This internal gear turns a drive wheel: a 12-tooth pinion, module 2, profile shift 0.5, 29.6 mm over its tips and 21 mm at its roots, drives it on 64 mm centres at stations 24.5 to 44.5 (mm along the axle from the middle of the tread, towards the brake; the program's z), with 83 Nm at the wheel, 166 at peak and 173 when the brake holds. At station 24 it seats on the wheel's hub, held by twelve M6 screws from that side on R85 (every 30° from 0°) and located by two 4 mm dowels on R84.5 at 45 and 225°; a 180 mm rim bore surrounds it to 37.5, and a fixed seal, 162 mm across with a lip to 168, reaches into its far side to run on a face at 44. It works in grease, its teeth cannot be ground, and 1,500 are needed a year.

Seventy-six teeth give the ratio of 6.3 on 64 mm centres. The highest tooth force is 173 Nm / 76 mm = 2.3 kN, which calls for hard flanks. Hardening the whole ring could warp it, and it cannot be ground true afterwards. So I turn it from tempered 42CrMo4 tube, broach the teeth, and induction-harden only those.

The outside is 0.4 mm smaller than the rim's bore, to take what movement hardening still causes. The dowel holes are finished after hardening, centred on the teeth. Each lies behind a tooth, where the wall is thickest.

The tooth tips are cut back to 150.4 mm across, which clears the pinion's roots by 0.7 mm, and the roots are rounded 0.6 mm. Past the teeth a 172 mm recess makes room for the seal and gives its lip a face. Outside the rim the ring steps up to 184 mm and covers the joint.

CAD program (CadQuery, mm):

```python
"""Ring gear."""

import math
import cadquery as cq


class Gear:
    def __init__(self, module, teeth, helix, shift, backlash, start, end, topped=0, crown=0):
        self.module, self.teeth, self.helix = module, teeth, helix
        self.shift, self.backlash = shift, backlash
        self.start, self.end = start, end
        self.topped, self.crown = topped, crown


TYRE_WIDTH = 75
TREAD = TYRE_WIDTH / 2
RING_D, RING_TO = 184, 46.5
RING_SPIGOT_D, RING_FROM, RING_TEETH_TO, RING_RECESS_D = 180, 24, 44, 172
RING_PLAY = 0.4  # in the rim, for what hardening moves the ring; the dowels locate it
RING_SCREW_R = 85
RING_SCREWS = 12
RING_TAP = (6, 1, 13.5, 16.5)  # d, pitch, depth, drilled
RING_DOWEL_R, RING_DOWEL_ANGLES = 84.5, (45, 225)  # each behind a tooth, midway between its roots and the spigot
RING_DOWEL_GRIP_D = 3.99
CENTRES = 64
WHEEL_PINION = Gear(2, 12, 0, 0.5, 0.06, 24.5, 44.5, topped=0.2, crown=0.02)  # tip lands of 0.8; crowned for 3 mrad of tilt
RING_TEETH = Gear(2, 76, 0, WHEEL_PINION.shift, -0.16, RING_FROM, RING_TEETH_TO)
RING_TIP_D = 150.4  # tips shortened to clear the pinion's root
RING_ROOT_BLEND = 0.3 * RING_TEETH.module
TOOTH_CHAMFER = 0.8  # on the ends that slide into mesh
DOWEL_DEPTH = 7.5
DOWEL_DRILLED = 8.5


def polar(radius, angle, up=0):
    return radius * math.cos(math.radians(angle)), up + radius * math.sin(math.radians(angle))


def pitch_d(gear):
    return gear.module * gear.teeth / math.cos(math.radians(gear.helix))


def tip_d(gear):
    return pitch_d(gear) + 2 * gear.module * (gear.shift + 1) - 2 * gear.topped


RING_HOLES = [polar(RING_SCREW_R, k * 360 / RING_SCREWS) for k in range(RING_SCREWS)]
RING_DOWELS = [polar(RING_DOWEL_R, a) for a in RING_DOWEL_ANGLES]


def chamfered(profile):
    """The profile's points as (radius, station), with each chamfer worked out."""
    spots, points = [cq.Vector(p[0] / 2, p[1]) for p in profile], []
    for k, (spot, given) in enumerate(zip(spots, profile)):
        sides = (spots[k - 1], spots[(k + 1) % len(spots)])
        points += [spot + (side - spot).normalized() * given[2] for side in sides] if len(given) > 2 else [spot]
    return [(p.x, p.y) for p in points]


def turned(profile):
    return cq.Workplane("XZ").polyline(chamfered(profile)).close().revolve(360, (0, 0, 0), (0, 1, 0))


def blind_holes(places, d, depth, core, drilled):
    """Countersunk holes up from the ring's first face, d across to depth, and drilled on at the core size."""
    point = core / 2 / math.tan(math.radians(70))
    hole = turned([(0, 0), (d + 1, 0), (d, 0.5), (d, depth), (core, depth), (core, drilled), (0, drilled + point)]).val()
    return (
        cq.Workplane("XY", origin=(0, 0, RING_FROM))
        .pushPoints(places)
        .eachpoint(lambda loc: hole.moved(loc), True)
    )


def tapped_holes(places, d, pitch, depth, drilled):
    return blind_holes(places, d, depth, round(d - pitch + 0.01, 1), drilled)


def dowel_holes(places, d):
    return blind_holes(places, d, DOWEL_DEPTH, round(d) - 0.2, DOWEL_DRILLED)


def flank_points(gear, root_r, tip_r, blend, steps=5):
    """One involute flank from root to blend, and the blend's middle and end, as (radius, angle from the tooth's middle)."""
    normal = math.radians(20)
    across = math.atan(math.tan(normal) / math.cos(math.radians(gear.helix)))
    base_r = pitch_d(gear) / 2 * math.cos(across)
    half = (math.pi / 2 + 2 * gear.shift * math.tan(normal)) / gear.teeth - gear.backlash / pitch_d(gear) + math.tan(across) - across
    first = math.sqrt(max(root_r / base_r, 1) ** 2 - 1)
    reach = math.sqrt(((tip_r - blend) / base_r) ** 2 - 1)  # the roll to the blend's centre
    last = reach + blend / base_r
    rolls = [math.sqrt(first ** 2 + (last ** 2 - first ** 2) * k / steps) for k in range(steps + 1)]
    flank = [(base_r * math.hypot(1, t), math.degrees(half - t + math.atan(t))) for t in rolls]

    end = math.degrees(half - last + math.atan(reach))
    x, y = polar(tip_r - blend, end)
    dx, dy = polar(blend, (math.degrees(half - last) + 90 + end) / 2)
    middle = (math.hypot(x + dx, y + dy), math.degrees(math.atan2(y + dy, x + dx)))
    return flank, middle, (tip_r, end)


def tooth_outline(gear, root_r, tip_r, blend):
    """All the teeth across the gear's first face, blended at their tips; one stands at the angle 0."""
    flank, (middle_r, middle), (_, end) = flank_points(gear, root_r, tip_r, blend)
    step = 360 / gear.teeth
    foot = flank[0][1]
    top_r, top = flank[-1]
    rim = cq.Workplane("XY", origin=(0, 0, gear.start)).moveTo(*polar(root_r, -foot))
    for k in range(gear.teeth):
        turn = k * step
        rim = (
            rim.spline([polar(r, turn - a) for r, a in flank[1:]], includeCurrent=True)
            .threePointArc(polar(middle_r, turn - middle), polar(tip_r, turn - end))
            .threePointArc(polar(tip_r, turn), polar(tip_r, turn + end))
            .threePointArc(polar(middle_r, turn + middle), polar(top_r, turn + top))
            .spline([polar(r, turn + a) for r, a in flank[-2::-1]], includeCurrent=True)
            .threePointArc(polar(root_r, turn + step / 2), polar(root_r, turn + step - foot))
        )
    return rim.close()


RING_ROOT_R = CENTRES + tip_d(WHEEL_PINION) / 2 + 0.25 * RING_TEETH.module
RING_OUTSIDE = [(RING_SPIGOT_D - RING_PLAY, RING_FROM, 1), (RING_SPIGOT_D - RING_PLAY, TREAD + 0.2), (RING_D, TREAD + 0.2), (RING_D, RING_TO, 0.5)]
RING_INSIDE = [(RING_TIP_D, RING_FROM), (RING_TIP_D, RING_TEETH_TO, TOOTH_CHAMFER), (RING_RECESS_D, RING_TEETH_TO), (RING_RECESS_D, RING_TO, 0.5)]

gaps = tooth_outline(RING_TEETH, RING_TIP_D / 2, RING_ROOT_R, RING_ROOT_BLEND).extrude(RING_TEETH_TO - RING_FROM)

ring = (
    turned(RING_OUTSIDE + RING_INSIDE[::-1])
    .cut(gaps)
    .cut(tapped_holes(RING_HOLES, *RING_TAP))
    .cut(dowel_holes(RING_DOWELS, RING_DOWEL_GRIP_D))
)

result = ring
```
